The battery cell of a toy robot lies level in a cradle that is open at the front. Something must keep it there when the toy is dropped. Sizes in mm are from the middle of the cell's axis.

1. The cell is 18.6 across, 68 long and weighs 46 g.
2. Two foam pads, 18 x 11 and 5 thick, press on its front, 25 to each side of the middle. They work when squeezed to 3.5.
3. Bosses 5.4 across stand 43 to each side, level with the axis. Their faces are 1 in front of it, and they have 2.15 holes for 2.6 x 8 thread-forming screws.
4. The toy falls 850 mm onto a hard floor, on any side.
5. The cell can be replaced with a screwdriver.
6. One per toy, 100,000 a year.

The fall sets the section. The cell brings 0.046 x 9.81 x 0.85 = 0.38 J. The force climbs as foam and strap give way. If the foam yields another 2 mm and the strap bends by 1 mm, half the peak force times 3 mm makes 0.38 J, so the peak is about 255 N. Half of it acts at each pad, 18 mm inside a screw, which bends the strap with about 2,300 N mm.

Under that load a flat bar of 12 x 2 mm would see over 280 MPa and break. A rim about 1.4 mm thick and 9 mm high round the front makes it a channel, and the stress falls to about 30 MPa, within the 40 MPa or so at which ABS yields. This takes firm foam: soft pads would go flat early and leave more of the blow to the strap, so a drop onto the toy's face must prove them.

The strap's back lies 12.8 mm in front of the cell's axis, which squeezes the pads to 3.5 mm. At each end a hollow foot, 8.8 mm across, reaches back 11.8 mm to its boss. The screw's head sits at the bottom of the foot on 2 mm of plastic, so an 8 mm screw still has 6 mm of thread in the boss. Rim, feet and screw wells draw along one line, so a simple two-part injection mould does it.

CAD program (OpenSCAD, mm):

```openscad
// Cell strap. The origin is the middle of its back, 12.8 in front of the cell's axis; X runs along the cell, +Z to the toy's front.
// CELL_Y, STRAP_Y and STRAP_BOSS_Y are measured backward from the seam of the toy's shells.

$fn = 96;
eps = 0.01;

RIB_DRAFT = 0.6;
CLEAR = 2.9;
WELL = 5.6;
WELL_WALL = 1.4;
WELL_FLOOR = 2;
BAR_RIM = 9;  // height of the stiffening rim
CELL_D = 18.6;
CELL_Y = 11;
STRAP_X = 43;
STRAP_W = 12;
STRAP_T = 2;
CELL_PAD_SET = 3.5;
STRAP_Y = CELL_Y - CELL_D / 2 - CELL_PAD_SET;
STRAP_BOSS_Y = 10;


module at_ends(span) {
    for (x = [-span, span])
        translate([x, 0, 0]) children();
}

// A round of radius r at z = 0 that narrows with the draft down to -depth, and reaches eps above z = 0.
module drafted_down(r, depth) {
    translate([0, 0, -depth])
        cylinder(h = depth + eps,
                 r1 = r - depth * tan(RIB_DRAFT),
                 r2 = r + eps * tan(RIB_DRAFT));
}

// A bar with a stiffening rim in front, and at each end a foot that reaches back to its boss and sinks the screw.
module screwed_bar(span, width, thick, foot) {
    height = thick + BAR_RIM;
    difference() {
        union() {
            hull()
                at_ends(span)
                    cylinder(h = height, r1 = width / 2, r2 = width / 2 - height * tan(RIB_DRAFT));
            at_ends(span)
                drafted_down(WELL / 2 + WELL_WALL + 0.2, foot);
        }
        translate([0, 0, height])
            hull()
                at_ends(span)
                    drafted_down((width - 2.8) / 2, BAR_RIM);
        translate([0, 0, thick])
            at_ends(span)
                drafted_down(WELL / 2 + 0.2, thick + foot - WELL_FLOOR);
        at_ends(span)
            cylinder(h = 4 * foot, r = CLEAR / 2, center = true);
    }
}


screwed_bar(STRAP_X, STRAP_W, STRAP_T, STRAP_BOSS_Y - STRAP_Y);
```
